Front cover of a small stepper whose shaft is a ball screw; it holds the bearings that take the screw's thrust. Datum: the stator's front face and the shaft's axis, forward positive.

- Stator: 28 mm square, bore 16.2. Its end turns reach 2.2 forward, inside an octagon 24 across flats. The rotor's air gap is 0.1 mm, so the bearings must run true to the bore.
- Bearing pair: 12 mm outside, from −0.5 to 7.5. Behind it a 9 mm hub flange turns, from −2 to −1, and the 16 mm rotor, from −2 rearward.
- Retainer: a 12 mm nose presses on the pair from the front. Three M2 screws, 8.5 from the axis at 120°, reach 4 mm in.
- Mounting plate: lies against the front at 9. Its M2.5 screws, on a 23 mm square, reach 4 mm in. The stator's tie screws come from behind on the same square, also 4 mm in.
- Thrust: 170 N either way.
- Yearly need: 1,200.

With 0.1 mm of air gap, the cap has to centre itself. Its bearing boss continues 1.5 mm into the stator's bore as a 16.17 mm spigot, and the 12 mm bearing seat lies inside that boss.

The seat runs 9.5 mm deep from the front and ends in a lip 1 mm thick with a 10 mm hole. The lip clears the hub flange by 0.5 mm all round. Rearward thrust shears it with only 170 / (π × 12 × 1) = 4.5 MPa.

A pocket 2.7 mm deep and 24.8 mm across flats clears the end turns. Its 2 mm corners suit a small cutter.

The four M2.5 holes are tapped right through the 9 mm, so the tie screws and the mounting screws share them with 1 mm between their tips.

At 1,200 a year I mill 6061-T6 and anodise it with the fits masked. The stack side is cut first. The seat is then bored from the front, clocked on the centre hole, to keep it true to the spigot.

The part in build123d (millimetres):

```python
"""Front cap."""

from math import cos, radians, sin
from build123d import *

def polar(r, angle):
    return r * cos(radians(angle)), r * sin(radians(angle))


LEAD_IN = 0.3
EDGE_BREAK = 0.2
M2, M2_5, M3 = 2, 2.5, 3
PITCH = {M2: 0.4, M2_5: 0.45, M3: 0.5}
JOURNAL_D = 4
MOTOR_W, MOTOR_CHAMFER, MOTOR_BLEND = 28, 2, 1.5
FRONT_CAP_L = 9
STACK_L = 17
MOTOR_PITCH = 23
MOTOR_HOLES = [(sx * MOTOR_PITCH / 2, sy * MOTOR_PITCH / 2) for sx, sy in ((1, 1), (-1, 1), (-1, -1), (1, -1))]
SPIGOT_PLAY = 0.03
STATOR_BORE = 16.2
ROTOR_L = 6
MAGNET_L = 1
HUB_FRONT = 1.5
SPIGOT_D, SPIGOT_H = STATOR_BORE - SPIGOT_PLAY, 1.5
POCKET_AF = 24.8
POCKET_R = 2
FRONT_POCKET = 2.7
THRUST_BEARING = (JOURNAL_D, 6.5, 12, 4)
RING_SHOULDER_D, RETAINER_THREAD = 10, 4.5
RETAINER_HOLES = [polar(8.5, a) for a in (30, 150, 270)]
ROTOR_HALF = ROTOR_L + MAGNET_L / 2
PAIR_W = 2 * THRUST_BEARING[3]
PAIR_OUT = ROTOR_HALF + HUB_FRONT + PAIR_W - STACK_L / 2  # how far the thrust pair reaches past the stack
RETAINER_NOSE = FRONT_CAP_L - PAIR_OUT
UP = (Align.CENTER, Align.CENTER, Align.MIN)
DOWN = (Align.CENTER, Align.CENTER, Align.MAX)


def drill_depth(d, thread):
    """Depth of the tap drill's full diameter under a blind thread."""
    return thread + 1.6 * PITCH[d]


def hole(d, depth, lead_in=0.0):
    """A bore from z = 0 downward, with a chamfer at its mouth."""
    with BuildPart() as cutter:
        Cylinder(d / 2, depth, align=DOWN)
        if lead_in:
            Cone(d / 2, d / 2 + lead_in, lead_in, align=DOWN)
    return cutter.part


def tapped(d, thread):
    """A blind thread from z = 0 downward, and the core hole under it."""
    return hole(d, thread) + hole(d - PITCH[d], drill_depth(d, thread))


def octagon(across_flats):
    with BuildSketch() as sketch:
        RegularPolygon(across_flats / 2, 8, major_radius=False, rotation=22.5)
    return sketch.sketch


def motor_outline():
    with BuildSketch() as sketch:
        Rectangle(MOTOR_W, MOTOR_W)
        chamfer(sketch.vertices(), MOTOR_CHAMFER)
        fillet(sketch.vertices(), MOTOR_BLEND)
    return sketch.sketch


def cap_blank(length, pocket, outer_chamfer):
    """The cap before its bores and threads. z = 0 lies on the stack, and the bearing boss enters its bore."""
    with BuildPart() as cap:
        extrude(motor_outline(), length)
        chamfer(cap.edges().group_by(Axis.Z)[0], EDGE_BREAK)
        chamfer(cap.edges().group_by(Axis.Z)[-1], outer_chamfer)
        with BuildSketch() as room:
            add(octagon(POCKET_AF))
            fillet(room.vertices(), POCKET_R)
        extrude(amount=pocket, mode=Mode.SUBTRACT)
        with Locations((0, 0, -SPIGOT_H)):
            Cylinder(SPIGOT_D / 2, SPIGOT_H + pocket, align=UP)
        chamfer(cap.edges().sort_by(Axis.Z)[0], LEAD_IN)
    return cap.part


with BuildPart() as cap:
    add(cap_blank(FRONT_CAP_L, FRONT_POCKET, EDGE_BREAK))
    Hole(RING_SHOULDER_D / 2)
    with Locations((0, 0, FRONT_CAP_L)):
        add(hole(THRUST_BEARING[2], RETAINER_NOSE + PAIR_W, LEAD_IN), mode=Mode.SUBTRACT)  # seat of the AC4-12 pair, 12 H7
        with Locations(RETAINER_HOLES):
            add(tapped(M2, RETAINER_THREAD), mode=Mode.SUBTRACT)
    with Locations(MOTOR_HOLES):  # NEMA 11 holes, tapped through: tie screws from behind, mounting screws from the front
        Hole(M2_5 / 2)

result = cap.part
```
